- Purpose: holds a satellite antenna in a round opening in a drone's back, so that it sees the sky.
- Antenna: 40 mm in diameter, 22 g, centred at station 841 mm from the nose. Its flat underside lies 40 mm above the fuselage axis.
- It has two M3 threads, 6 mm deep, 12 mm to each side of the centre line. Its cable leaves downward from the middle.
- The opening in the shell is 40.4 mm wide, so the place matters.
- Only one support is near: a plywood bulkhead 3 mm thick, whose front face is at station 866. It can be slotted.
- A hatch frame ends at station 819 and must stay clear.
- Up to 3.8 g in flight.
- 150 a year.

A bracket from the one bulkhead is enough, since 22 g at 3.8 g weighs only 0.8 N and acts 25 mm from the joint. Plywood 3 mm thick is much stronger than that needs, but it gives the glued tabs a useful depth.

I laser-cut it, so that the tabs and the antenna's holes come from one cut. The gap round the antenna is only 0.2 mm. Two tabs, 14 mm wide and 10 mm to each side of the middle, go through the bulkhead and keep the shelf square.

It is 38 mm wide, just inside the antenna's outline, and tapers to 24 mm at the front. It ends at station 825, 6 mm clear of the hatch frame. Two 3.4 mm holes take screws from below, and an 8 mm hole in the middle passes the cable.

The model, in OpenSCAD:

```openscad
// Antenna shelf. x is the station; z = 0 is the middle of the plywood, 38.5 mm above the fuselage axis.

$fn = 96;

PLY = 3;
ANTENNA_AT = 841;
AFT_FRAME = 866;
TAB_W = 14;
M3_CLEAR = 3.4;

module plate(thickness = PLY) {
    linear_extrude(thickness, center = true)
        children();
}

// Tabs on the sketch at hand.
module tabs(spots, length, width) {
    for (spot = spots)
        translate(spot)
            square([length, width], center = true);
}

// A deck's outline through [station, half width] rows, with a pair of tabs at the rear end.
module deck_outline(rows, rear_tab) {
    last = len(rows) - 1;
    polygon(concat(
        [for (row = rows) [row[0], -row[1]]],
        [for (i = [last : -1 : 0]) rows[i]]
    ));
    tabs([for (side = [1, -1]) [rows[last][0], side * rear_tab]], 2 * PLY, TAB_W);
}

plate()
    difference() {
        deck_outline([[ANTENNA_AT - 16, 12], [ANTENNA_AT, 19], [AFT_FRAME, 19]], 10);
        for (y = [12, -12])
            translate([ANTENNA_AT, y])
                circle(M3_CLEAR / 2);
        translate([ANTENNA_AT, 0])
            circle(4);
    }
```
